Round the back of a delivery robot's top, two 3 mm ABS skins meet edge to edge, 955 mm above the floor, and need joining from inside so that the seam stays flush when the top is lifted off. Measured from the drive axle, the upper skin's outside lies 465 mm back and 273 mm to each side, with a 700 mm bow and 110 mm corners. It stands within 2 degrees of upright and begins to round over at 966 mm. At the back the lower skin slopes inward, to 408 mm at a height of 897 mm. One is needed per robot, 200 a year.

Bonding two 3 mm edges alone gives a weak seam, so a strap laps both skins from behind. Its section folds by over 40 degrees at the seam while it runs round two corners. A flat strip can't follow that without stretching, so I vacuum form it in 3 mm ABS, the skins' own material, and saw it to height.

It reaches 11 mm above the seam, to where the upper skin starts to round over, and 14 mm below it, 25 mm in all. The surfaces follow the insides of both skins. The glue line is 0.15 mm from 3 mm above the seam upward. Below the seam, in the middle of the back and at the strap's two ends, it widens from 0.35 mm at the lower edge to 0.6 mm. Where the back's bow runs into the corners it narrows instead, from 0.5 mm at the lower edge to almost nothing at the seam. At the back, where the strap cuts across the fold, it reaches 1.7 mm. A solvent cement can't bridge that, so I bond the strap with a gap-filling methacrylate adhesive. One U-shaped piece covers the back and both corners, so no joint in the strap falls behind the seam's most curved stretch.

The model, in CadQuery:

```python
"""Rim strap. Laps the seam between top cover and collar from inside"""

from math import asin, cos, pi, radians, sin, sqrt, tan
import cadquery as cq

WALL = 3
GLUE = 0.15
HALF = 278
SEAM_Z = 805
FRONT_END, BACK_END, RIM_END = (600, 95), (1200, 75), (700, 110)  # bow and corner radii in plan
BACK_Y = 405.5
RIM_Y, RIM_Z, COLLAR_Z = 465, 955, 897
TOP_DRAFT = 2
SEAM_LAP = 11
RIM_STRAP_Y = 336


def sag(radius, x):
    return radius - sqrt(radius**2 - x**2)


def plan(z, half, nose, tail, inset=0, front=FRONT_END, back=BACK_END, splay=0):
    """Outline from above: straight sides, bowed ends, round corners; splay widens the nose."""
    ends = []
    for way, tip, half, (bow, corner) in ((-1, nose + inset, half + splay - inset, front), (1, tail - inset, half - inset, back)):
        bow, corner = bow - inset, corner - inset
        x = (half - corner) * bow / (bow - corner)
        touch = tip - way * sag(bow, x)
        side = tip - way * (corner + sag(bow - corner, half - corner))
        turn = (asin((half - corner) / (bow - corner)) + pi / 2) / 2  # middle of the corner
        mid = (half - corner + corner * sin(turn), side + way * corner * cos(turn))
        ends.append((tip, (x, touch), mid, (half, side)))
    (nose_y, f_touch, f_mid, f_side), (tail_y, b_touch, b_mid, b_side) = ends

    def left(point):
        return (-point[0], point[1])

    return (
        cq.Workplane("XY", origin=(0, 0, z))
        .moveTo(*left(f_side))
        .threePointArc(left(f_mid), left(f_touch))
        .threePointArc((0, nose_y), f_touch)
        .threePointArc(f_mid, f_side)
        .lineTo(*b_side)
        .threePointArc(b_mid, b_touch)
        .threePointArc((0, tail_y), left(b_touch))
        .threePointArc(left(b_mid), left(b_side))
        .close()
        .val()
    )


def top_half(z):
    return HALF - (z - SEAM_Z) * tan(radians(TOP_DRAFT))


def collar_plan(z, half, t):
    start, f = BACK_Y + WALL, (z - COLLAR_Z) / (RIM_Z - COLLAR_Z)
    ends = (RIM_END[0] + (BACK_END[0] - RIM_END[0]) * (1 - f), BACK_END[1] + WALL + (RIM_END[1] - BACK_END[1] - WALL) * f)
    ends = (ends[0], ends[1] - 0.45 * t * min(0.5 + f, 1))  # keeps the wall even in the corners
    return plan(z, half, 0, start + (RIM_Y - start) * f - 0.38 * t, t, back=ends, splay=4.5)  # draft


def rim_strap_body(t):
    """Lies in the collar below the rim's seam, and in the top cover above it."""
    depth = WALL + GLUE + t
    below = [collar_plan(z, top_half(z), depth + more) for z, more in ((RIM_Z - 25, 0), (RIM_Z, 3 * GLUE))]
    above = [plan(z, top_half(z), 0, RIM_Y - (z - RIM_Z) * tan(radians(TOP_DRAFT)), depth, back=RIM_END, splay=4.5) for z in (RIM_Z + 3 + 0.4 * t, RIM_Z + 20)]
    return cq.Workplane(obj=cq.Solid.makeLoft(below + above, True))


keep_box = cq.Workplane("XY", origin=(-400, RIM_STRAP_Y, RIM_Z - SEAM_LAP - 3)).box(
    800, 500 - RIM_STRAP_Y, 2 * SEAM_LAP + 3, centered=False
)

result = rim_strap_body(0).cut(rim_strap_body(WALL)).intersect(keep_box)
```
